A gripper's synchronising gear sits in a pocket that opens to the mounting face, and needs a lid that also steadies the free end of its 5 mm pin. Heights count from the mounting face. The machine's spigot fills the 18 mm recess up to 1.5 mm, and a circlip lies from 1.5 to 2.5 mm. The recess ends at 4.3 mm in a step to a 15 mm pocket, whose floor is at 11.6 mm.

The gear is 6 mm long with 10 mm hubs, and wants 0.2 mm of end float. The pin ends at 3.6 mm. A wave washer of 17.5 × 15 × 0.2 mm, 1.1 mm high when free, goes against the step and presses the lid onto the circlip, so that it does not rattle. 3,000 lids a year.

Three heights settle this lid. It starts on the circlip at 2.5 mm and must end at 11.6 − 6 − 0.2 = 5.4 mm, so it is 2.9 mm high. The rim is 1.2 mm thick, which leaves 0.6 mm for the wave washer and squeezes it to about 8 N.

The rim is 17.96 mm across and locates in the recess. A boss of 10 mm matches the gear's hub. Its blind hole of 5.04 mm is 2.1 mm deep, takes 1.8 mm of the pin and leaves 0.3 mm free beyond its end. The 0.8 mm floor keeps grease in and dust out.

Rim, boss and hole must be concentric to hold the pin upright, so they are turned in one chucking from free-cutting steel bar. The lid is then ground flat and nickel plated.

The model, in CadQuery:

```python
"""Pinion cover. Its face on the circlip stands on z = 0, which is 2.5 mm in from the mounting face; z points into the pocket."""

import cadquery as cq

PLAY = 0.04  # of running and locating fits
LEAD = 0.3
RECESS_D = 18
CLIP_Z = 1.5
POCKET_DEPTH = 11.6
PIN_D = 5
PINION_W = 5
HUB_D = 10
HUB_H = 0.5
PINION_L = PINION_W + 2 * HUB_H
END_FLOAT = 0.2  # of the pinion between pocket and cover: nothing presses on it
CLIP_T = 1
LID_D, LID_T, LID_HOLE_DEPTH = RECESS_D - PLAY, 1.2, 2.1
LID_Z = CLIP_Z + CLIP_T
LID_H = POCKET_DEPTH - PINION_L - END_FLOAT - LID_Z


def half_section(*points):
    """The sketch that a round feature is revolved from, through points (diameter, z)."""
    return cq.Workplane("XZ").polyline([(d / 2, z) for d, z in points]).close()


hole = PIN_D + PLAY
cover = half_section(
    (0, 0), (LID_D, 0), (LID_D, LID_T - LEAD), (LID_D - 2 * LEAD, LID_T), (HUB_D, LID_T), (HUB_D, LID_H),
    (hole + 2 * LEAD, LID_H), (hole, LID_H - LEAD), (hole, LID_H - LID_HOLE_DEPTH), (0, LID_H - LID_HOLE_DEPTH),
).revolve(360, (0, 0), (0, 1))

result = cover
```
